Each of a jig grinder's two leadscrews has a dial by which the operator reads the slide's position in inches.
- One turn of the screw is 0.1 inch; a line must be 0.001 inch, and a tenth of it readable on a fixed vernier.
- The vernier plate is 130 mm across, with lines every 3.24° up to its front edge. That edge is the datum for the distances below.
- The dial sits on a sleeve that turns with the screw: seat 32 mm, ending at 22.5 mm; behind the seat a flange, 50 mm across, from 0.5 to 4.5 mm.
- A knurled nut, 76 mm across and 20 long, runs on the sleeve's M30 thread in front. The handwheel starts at 48.5 mm.
- The operator must be able to turn the dial to zero at any place, then fix it by hand.
- It is touched daily, in grinding dust.
- Make 240 a year.

A hundred lines divide the turn into 0.001 inch. The dial is 130 mm across, flush with the vernier, so that lines on both meet. They stand 130 x 3.14 / 100 = 4.1 mm apart, and a vernier step shifts them by 0.4 mm, which the eye can see.

It is turned from steel C45; the lines are then engraved 0.15 mm deep on the mill. Each is 4 mm long, and every fifth 6.4 mm for counting. Without figures, the twenty long lines look alike, and the dial can be neither set to zero nor read. Every tenth line therefore has its figure, 0 to 90, engraved equally deep and 5 mm high between 8 and 13 mm from the graduated edge, in straight strokes 0.6 mm wide. The figures stand upright for an operator at the handwheel, with their tops toward the vernier; they rise anticlockwise as seen from there, so that a clockwise turn counts up. Chrome protects the face from hands and dust.

A recess in the back, 52 mm across and 4 deep, swallows the sleeve's flange. The graduated edge thus comes within 0.5 mm of the vernier, which keeps parallax small.

The plain 32 mm bore lets the dial turn on the sleeve for zeroing. Its front face stands at 26.5 mm, 4 mm beyond the end of the seat, so the nut presses the dial against the flange before it meets the sleeve. That also leaves 2 mm between nut and handwheel.

The model, in CadQuery:

```python
"""Table dial. z runs along the screw toward the handwheel; the vernier's front edge lies at z = 23.5."""

import cadquery as cq

DIAL_D = 130
DIAL_TICKS = 100
TICK_CUTTER = 1.191
TICK_DEPTH = 0.15
TICK_LENGTH = 4
FIGURE_AT = 10.5  # from the graduated edge to the middle of the figures
STROKES = [  # of an 8, 3 wide and 5 high: the middle (x, y), width and height of each
    (0, 2.2, 3, 0.6),
    (1.2, 1.1, 0.6, 2.8),
    (1.2, -1.1, 0.6, 2.8),
    (0, -2.2, 3, 0.6),
    (-1.2, -1.1, 0.6, 2.8),
    (-1.2, 1.1, 0.6, 2.8),
    (0, 0, 3, 0.6),
]
DIGITS = [  # which of these strokes make each digit, from 0 to 9
    "012345", "12", "01346", "01236", "1256",
    "02356", "023456", "012", "0123456", "012356",
]
DIAL_Z = (24, 50)
DIAL_BORE = 32


def ticks(r, z, length, count):
    """The cutters for the lines on a rim: each fifth line is longer."""
    cutters = cq.Workplane("XY")
    for k in range(5):
        cutters = cutters.add(
            cq.Workplane("XY", origin=(0, 0, z))
            .polarArray(r + TICK_CUTTER / 2 - TICK_DEPTH, 360 / count * k, 360, count // 5)
            .circle(TICK_CUTTER / 2)
            .extrude(length * (1.6 if k == 0 else 1))
        )
    return cutters.combine()


def figures(r, z, count):
    """The cutters for the figures on a rim: one at each tenth line, its top toward the vernier."""
    floor = cq.Plane(origin=(r - TICK_DEPTH, 0, z), xDir=(0, -1, 0), normal=(1, 0, 0))
    cutters = cq.Workplane("XY")
    for line in range(0, count, 10):
        number = str(line)
        for k, digit in enumerate(number):  # digits stand one line's step apart
            turn = 360 / count * (line + (len(number) - 1) / 2 - k)
            for stroke in DIGITS[int(digit)]:
                x, y, width, height = STROKES[int(stroke)]
                cutters = cutters.add(
                    cq.Workplane(floor)
                    .moveTo(x, y)
                    .rect(width, height)
                    .extrude(1)
                    .rotate((0, 0, 0), (0, 0, 1), turn)
                )
    return cutters.combine()


r, (back, front) = DIAL_BORE / 2, DIAL_Z
profile = [
    (r, back + 4.5),
    (r + 0.5, back + 4),
    (26, back + 4),
    (26, back + 0.5),
    (26.5, back),
    (DIAL_D / 2, back),
    (DIAL_D / 2, front - 4),
    (DIAL_D / 2 - 2, front - 2),
    (45, front - 2),
    (43, front),
    (r, front),
]

result = (
    cq.Workplane("XZ")
    .polyline(profile)
    .close()
    .revolve(360, (0, 0, 0), (0, 1, 0))
    .cut(ticks(DIAL_D / 2, back, TICK_LENGTH, DIAL_TICKS))
    .cut(figures(DIAL_D / 2, back + FIGURE_AT, DIAL_TICKS))
)
```
